- Weatherproof shell of a camera that tilts on one side arm. 200 a year, IP54, in full sun.
- Datum: tilt axis in the shell's mid-plane; y runs to the rear, z up.
- Arm, on the +x side: its face lies at x 64, with a 34.8 mm spigot 9 long on the axis and M4 screws at y ±25, z ±7, which reach 5 mm past that face. It is bedded in flange sealant, its screws in threadlocker. It passes up to 15 N m.
- End plates close the shell at y −106 and +141, each with four M4 screws at (±52, 40) and (±46, −31).
- Contents slide in from the rear on legs at x ±30, which stand on a flat floor at z −47.5. A camera 54 wide reaches z 50. A wiper motor, 18 across, sits at x −49, z 2.
- A curved sun roof, 66 mm inside radius about z 15, is held by M4 screws on top at y −70, 30 and 120.

The section is the same from end to end, so I extrude it in 6063-T6, saw it to 247 mm, then drill and tap it.

The profile is 128 wide with a round roof and a flat floor for the legs. The wall is 2.5 mm. Inside, that leaves 61.5 mm to the −x flank, where the wiper motor needs 58.

Metal is added only where screws go, which extrusion allows. Four round beads take the end screws, 13 mm deep from each end. A rib on the roof, 16 wide, rises to 66 mm radius. It seats the sun roof 2 mm off the shell and gives 8.5 mm of thread.

On the +x side the flank is 7 mm thick. The arm's 15 N m put 15,000 / (4 × 26) = 144 N on each M4; a 2.5 mm wall would give it under four turns; in 7 mm, the screw's 5 mm of reach gives seven. A 35 mm bore takes the spigot. Its lower edge runs 2.5 mm onto the slope below the flank, where the shell falls back up to 1.6 mm from the arm's face, so the sealant must also fill the 0.1 mm gap round the spigot.

The part in CadQuery (millimetres):

```python
"""Camera tube."""

import math
import cadquery as cq

PITCH = {2.5: 0.45, 3: 0.5, 4: 0.7, 5: 0.8, 6: 1, 8: 1.25, 10: 1, 12: 1.5}  # M10 and M12 in plates are fine threads
ARM_PILOT = 35
ARM_SCREWS = [(x, y) for x in (-25, 25) for y in (-7, 7)]
TUBE_R = 64
TUBE_ARC_Z = 15
TUBE_KNEE = -15
TUBE_FLAT = 41
TUBE_BOTTOM = -50
TUBE_WALL = 2.5
TUBE_Y = (-106, 141)
PAD_T, RIB_W, RIB_Z = 7, 16, 69
TUBE_SCREWS = [(-52, 40), (52, 40), (-46, -31), (46, -31)]
SHIELD_R = 66
SHIELD_SCREWS = (-70, 30, 120)

front, back = TUBE_Y
length = back - front


def section_plane():
    """The back end of the tube; its coordinates are (x, z) and it extrudes toward the front."""
    return cq.Workplane("XZ", origin=(0, back, 0))


def blind_threads(plane, spots, size, depth):
    """Tapped to depth, and drilled two pitches further."""
    core, drilled = (size - PITCH[size]) / 2, depth + 2 * PITCH[size]
    tip = -drilled - core * math.tan(math.radians(20))
    cutter = (
        cq.Workplane("XZ")
        .polyline([(0, 0), (size / 2, 0), (size / 2, -depth), (core, -depth), (core, -drilled), (0, tip)])
        .close()
        .revolve(360, (0, 0), (0, 1))
        .val()
    )
    return plane.pushPoints(spots).eachpoint(lambda loc: cutter.moved(loc), useLocalCoordinates=True)


def tube_profile(inset):
    """A round roof over upright flanks and a flat, chamfered belly."""
    x, low = TUBE_R - inset, TUBE_BOTTOM + inset
    lean = math.atan2(TUBE_R - TUBE_FLAT, TUBE_KNEE - TUBE_BOTTOM)
    knee = TUBE_KNEE + inset * math.tan(lean / 2)
    flat = TUBE_FLAT - inset * math.tan(math.pi / 4 - lean / 2)
    return (
        section_plane()
        .moveTo(x, TUBE_ARC_Z)
        .lineTo(x, knee)
        .lineTo(flat, low)
        .lineTo(-flat, low)
        .lineTo(-x, knee)
        .lineTo(-x, TUBE_ARC_Z)
        .threePointArc((0, TUBE_ARC_Z + x), (x, TUBE_ARC_Z))
        .close()
        .extrude(length)
        .edges("|Y")
        .filter(lambda e: e.Center().z < 0)
        .fillet(max(5 - inset, 1.5))
    )


def on_roof(edge):
    """Whether a lengthwise edge is where a screw boss meets the inside of the roof."""
    c = edge.Center()
    return c.z > TUBE_ARC_Z + 1 and abs(math.hypot(c.x, c.z - TUBE_ARC_Z) - TUBE_R + TUBE_WALL) < 1e-3


# The extrusion, with its screw bosses
tube = (
    tube_profile(0)
    .cut(tube_profile(TUBE_WALL))
    .union(section_plane().pushPoints(TUBE_SCREWS).circle(5).extrude(length))
)
tube = tube.edges("|Y").filter(on_roof).fillet(1.5)

# The thick flank for the arm
pad = (
    section_plane()
    .polyline([
        (TUBE_R - PAD_T, -22),
        (TUBE_R - 5, -22),
        (TUBE_R - 1, TUBE_KNEE + 2),
        (TUBE_R - 2, 27),
        (TUBE_R - PAD_T, 27),
    ])
    .close()
    .extrude(length)
)

# The rib under the shield
rib_top = TUBE_ARC_Z + math.sqrt(SHIELD_R**2 - (RIB_W / 2) ** 2)
rib = (
    section_plane()
    .moveTo(-RIB_W / 2, RIB_Z)
    .lineTo(RIB_W / 2, RIB_Z)
    .lineTo(RIB_W / 2, rib_top)
    .threePointArc((0, TUBE_ARC_Z + SHIELD_R), (-RIB_W / 2, rib_top))
    .close()
    .extrude(length)
)
tube = tube.union(pad).union(rib)

# End screws
tube = tube.cut(blind_threads(cq.Workplane("XZ", origin=(0, front, 0)), TUBE_SCREWS, 4, 13))
tube = tube.cut(blind_threads(cq.Workplane(cq.Plane((0, back, 0), (-1, 0, 0), (0, 1, 0))), TUBE_SCREWS, 4, 13))

# Arm pilot and screws
flank = cq.Workplane("YZ", origin=(TUBE_R, 0, 0))
tube = tube.cut(flank.circle(ARM_PILOT / 2).extrude(-PAD_T))
tube = tube.cut(
    cq.Workplane("YZ", origin=(TUBE_R, 0, 0)).pushPoints(ARM_SCREWS).circle(4 / 2).extrude(-PAD_T)
)

# Shield screws
tube = tube.cut(
    blind_threads(
        cq.Workplane("XY", origin=(0, 0, TUBE_ARC_Z + SHIELD_R)), [(0, y) for y in SHIELD_SCREWS], 4, 8.5
    )
)

result = tube
```
